- Supports the thread hook of a post-bed sewing machine; leather hangs round the post.
- Datum: hook axis and bed's face; x away from the needle, y rearward, millimetres.
- Shaft: 8, at 5,000 rpm, in two bushes 8 x 12 x 16 with 0.04 play. The hook's underside is at 139.1, the gear's hub at -0.1. The hook's point, at 170, passes 0.1 from the needle.
- Base plate: top at 7, 20 bore on the axis, M5 at x 22, y ±10.
- Cap: 34.4 wide inside, stands at 120. Hinge screw M3 along y at x 33.5, height 116, seated at y -2. Tipped open by 90 degrees, the cap rests at x 37.5.
- Opener: M3 pivot at x 21.5, seated at 139.
- Covers: at y ±19; M4 at x -0.5, height 105.5, and x 0, height 14.5. In front also a 4 x 8 dowel, pressed into the post at x 0.5, height 27.5, and the cover's oil slot at x -4.5, height 60.
- Neighbouring post: ends at x -16.7.
- Oiled daily; 2,000 a year.

The hook's point has 0.1 mm to the needle, so the post's first task is to hold the shaft straight. One 12 mm bore runs through its whole length, and the bushes sit at the ends, 123 mm apart between centres. The point stands 39 mm above the upper one, so play moves it 0.02 + 0.04 x 39/123 = 0.033 mm at most.

I cast the post in iron on its side and mill its foot, top, left, front and rear, the neck with its shoulder, and the hinge's seat. The right side is round and stays as cast under its paint. But its radius is 21.5 mm and the post only 38 mm thick, so the front and rear faces cut the round at 28 degrees and would leave two long edges where the leather hangs. Before painting, both are therefore ground to a radius of 5 mm, and the hinge lug's lower and outer edges to at least 1 mm.

- **Foot:** a 19.96 mm spigot centres the post in its base plate.
- **Top:** above 120 mm the post narrows to 33.8 mm. The cap stands on the shoulder with 0.3 mm on each side.
- **Hinge lug:** its outer side, at x 37.5, is also the open cap's stop.
- **Oil:** a 10 mm hole in front takes a felt that reaches the shaft; a 3 mm hole under the cap feeds the upper bush.
- **Rear pocket:** saves iron between the bushes.

CAD program (build123d, mm):

```python
"""Hook post. Here x counts from the bed's left end, so the hook's axis stands at x = 123; y and z are as in the brief."""

import math
from build123d import *

PLAY = 0.04  # comes off a shaft that runs or slides in its bore
DRAFT, POCKET_DRAFT = 1, 2  # degrees outside and inside
ROOT = 3
LONG_EDGE, LUG_EDGE = 5, 1  # radii where the leather hangs, ground before painting
SMALL_SEAT = 12
NEEDLE_X = 106
NEEDLE_BLADE = 0.9
PLATE_THICK = 7
POST_HALF = 19
HOOK_PLATE_X = (107.3, 208.5)
HOOK_POST_SCREWS = [(145, -10), (145, 10)]
POST_COVER_SCREWS = [(101, 139.5), (101, 105.5), (93, 32.5), (122.5, 105.5), (123, 14.5)]
HOOK_POST_DOWEL = (123.5, 27.5)
OIL_SLOT = (118.5, 60)
HOOK_POST_TOP = 139
CAP_BOTTOM = 120
HOOK_R = 16.45
HOOK_GAP = 0.1
NEEDLE_GUARD_R = HOOK_R + HOOK_GAP  # the guard touches the blade, and so keeps it off the point
HOOK_X = NEEDLE_X + NEEDLE_BLADE / 2 + NEEDLE_GUARD_R
OPENER_X = 144.5
CAP_HINGE = (156.5, 116)
CAP_HALF = 18.6
CAP_SKIN = 1.4
CAP_LUG_Y = (-5.4, -2)
CAP_SEAT_HALF = CAP_HALF - CAP_SKIN - 0.3  # the post's top centres the cap
POST_STOCK = 2.5
HOOK_SPIGOT = 20
HOOK_POCKET = (113, 126.5)
POCKET_Z = (42, 99)
ADD, CUT, KEEP = Mode.ADD, Mode.SUBTRACT, Mode.INTERSECT
X, Y, Z = Vector(1, 0, 0), Vector(0, 1, 0), Vector(0, 0, 1)
HERE = Location()


def along(point, way, turn=0, side=None):
    """A place whose z runs along way; its x points to side, then turns about way."""
    way = Vector(way).normalized()
    side = Vector(side) if side is not None else Z if abs(way.X) > 0.9 else X
    return Location(Plane(Vector(point), side - way * side.dot(way), way)) * Rot(0, 0, turn)


def oblong(u0, u1, v0, v1, radius=0):
    return [(u0, v0, radius), (u1, v0, radius), (u1, v1, radius), (u0, v1, radius)]


def outline(points):
    with BuildSketch() as sketch:
        Polygon(*[p[:2] for p in points], align=None)
        for u, v, radius in [p for p in points if len(p) > 2 and p[2]]:
            fillet(sketch.vertices().sort_by_distance((u, v, 0))[0], radius)
    return sketch.sketch


def cut_nose(u0, u1, half, nose):
    """Square at u0, round at u1 by the radius nose; the edges where the sides cut the round are rounded."""
    corner = u1 - nose + math.sqrt(nose**2 - half**2)
    with BuildSketch() as sketch:
        with BuildLine():
            Polyline((corner, half), (u0, half), (u0, -half), (corner, -half))
            ThreePointArc((corner, -half), (u1, 0), (corner, half))
        make_face()
        fillet(sketch.vertices().group_by(Axis.X)[-1], LONG_EDGE)
    return sketch.sketch


def round_nose(u0, u1, half):
    """Square at u0, half round at u1."""
    with BuildSketch() as sketch:
        with BuildLine():
            Polyline((u1 - half, half), (u0, half), (u0, -half), (u1 - half, -half))
            ThreePointArc((u1 - half, -half), (u1, 0), (u1 - half, half))
        make_face()
    return sketch.sketch


def plane(axis, at):
    """Sketch planes: across x (y, z), across y (x, z), across z (x, y)."""
    return {"x": Plane.YZ.offset(at), "y": Plane.XZ.offset(-at), "z": Plane.XY.offset(at)}[axis]


def pad(axis, shape, start, end, mode=ADD, at=HERE, draft=0):
    """Extrudes an outline or a sketch along an axis; with a draft in degrees it narrows from start to end."""
    sketch, base = outline(shape) if isinstance(shape, list) else shape, plane(axis, start)
    onward = {"x": X, "y": Y, "z": Z}[axis] * math.copysign(1, end - start)
    solid = extrude(base * sketch, abs(end - start), dir=onward, mode=Mode.PRIVATE)
    if draft:
        solid = solid.solid().draft([face for face in solid.faces() if abs(face.normal_at().dot(onward)) < 0.5], Plane(base.origin, z_dir=onward), draft)
    add(at * solid, mode=mode)


def parted(axis, shape, start, end, mode=ADD, parting=0, draft=DRAFT):
    """Extrudes an outline both ways from a parting plane, with draft."""
    with BuildPart() as both:
        pad(axis, shape, parting, start, draft=draft)
        pad(axis, shape, parting, end, draft=draft)
    add(both.part, mode=mode)


def block(x0, x1, y0, y1, z0, z1, mode=ADD, at=HERE):
    with Locations(at * Pos(x0, y0, z0)):
        Box(x1 - x0, y1 - y0, z1 - z0, align=Align.MIN, mode=mode)


def boss(axis, centres, d, start, end, mode=ADD, at=HERE):
    """Cylinders along an axis, at one centre or a list of them."""
    middle = plane(axis, (start + end) / 2).location
    with Locations(*[at * middle * Pos(*c) for c in (centres if isinstance(centres, list) else [centres])]):
        Cylinder(d / 2, abs(end - start), mode=mode)


def bore(axis, centres, d, start, end, at=HERE):
    boss(axis, centres, d, start, end, CUT, at)


def turned(profile, mode=ADD, at=HERE):
    """Revolves an outline of (radius, z) about z."""
    add(at * revolve(Plane.XZ * outline(profile), Axis.Z, mode=Mode.PRIVATE), mode=mode)


def ring(inside, outside, start, end, edge=0, at=HERE):
    """A plain ring or, with no inside, a bar, with chamfered outer edges."""
    r0, r1 = inside / 2, outside / 2
    skin = [(r1 - edge, start), (r1, start + edge), (r1, end - edge), (r1 - edge, end)] if edge else [(r1, start), (r1, end)]
    turned([(r0, start), *skin, (r0, end)], at=at)


AT_POST_OIL_WAY = along((HOOK_X, 0, HOOK_POST_TOP - 14), X)


def post_cover_holes(screws, dowel, dowel_d):
    for side in (-1, 1):
        bore("y", screws, 4, side * POST_HALF, side * (POST_HALF - 9))
    bore("y", dowel, dowel_d, -POST_HALF, 9 - POST_HALF)


def post_pocket(x0, x1, stock):
    """Lightens a post from behind."""
    with BuildPart(mode=Mode.PRIVATE) as pocket:
        pad("y", oblong(x0, x1, *POCKET_Z, 4), 1, POST_HALF + stock, draft=-POCKET_DRAFT)
        fillet(pocket.edges().group_by(Axis.Y)[0], ROOT)
    return pocket.part


def swept_nose(back, radius, half, nose):
    """Flat at front and rear; its right side, round by the radius nose, follows a line of (x, z) with round bends."""
    (right, foot), *_ = back
    with BuildLine() as path:
        FilletPolyline(*[(x, 0, z) for x, z in back], radius=radius)
    return sweep(plane("z", foot) * cut_nose(right - 80, right, half, nose), path.wire(), normal=Z, mode=Mode.PRIVATE)


def hook_post_casting():
    """The casting but for its spigot and rear pocket, which follow below; front, rear and hinge lug are drawn without their stock, and with their edges as ground. Parted at y = 0; its round right side stays as cast, and so does the stop under the lug for the cap's hinge."""
    sole, wide, (hinge_x, hinge_z) = PLATE_THICK - POST_STOCK, POST_HALF + POST_STOCK, CAP_HINGE
    with BuildPart() as post:
        add(swept_nose([(166, 0), (166, 13), (155.5, 28), (151.5, 41), (149.5, 92), (151.5, 100), (151.5, 150)], 22, POST_HALF + 0.01, wide))  # 0.01 over, so that the milled faces cut the rounded edges cleanly
        parted("y", oblong(HOOK_PLATE_X[0] - POST_STOCK, 170, sole, HOOK_POST_TOP + POST_STOCK), -30, 30, KEEP)
        with BuildPart() as lug:
            stop, top = hinge_x + CAP_BOTTOM - hinge_z, hinge_z + 3.5
            parted("y", [(146, 109.5), (stop, 109.5, 1.5), (stop, top, 3.5), (146, top)], CAP_LUG_Y[1], 6)  # the open cap rests above the lower round, from z = 111
            front_end, *_, rear_end = lug.edges().group_by(Axis.Y)
            fillet(front_end + rear_end, LUG_EDGE)  # the strip that the seat's cutter leaves beside the post is ground off too
    return post.part


with BuildPart() as post:
    add(hook_post_casting())
    block(HOOK_PLATE_X[0], 170, -POST_HALF, POST_HALF, PLATE_THICK, CAP_BOTTOM, KEEP)
    add(post_pocket(*HOOK_POCKET, 0), mode=CUT)
    pad("z", round_nose(HOOK_PLATE_X[0], 149.5, CAP_SEAT_HALF), CAP_BOTTOM, HOOK_POST_TOP)
    ring(0, HOOK_SPIGOT - PLAY, 0, PLATE_THICK + 1, 0.5, Pos(HOOK_X, 0))
    bore("y", CAP_HINGE, 3, CAP_LUG_Y[1], 6)
    bore("y", OIL_SLOT, 10, -POST_HALF, -3)
    bore("z", (HOOK_X, 0), SMALL_SEAT, 0, HOOK_POST_TOP)
    bore("z", (0, 0), 3, 0, 30, AT_POST_OIL_WAY)  # under the cap
    bore("z", (OPENER_X, 0), 3, HOOK_POST_TOP - 10, HOOK_POST_TOP)
    post_cover_holes(POST_COVER_SCREWS[3:], HOOK_POST_DOWEL, 4)
    bore("z", HOOK_POST_SCREWS, 5, PLATE_THICK, PLATE_THICK + 11)

result = post.part
```
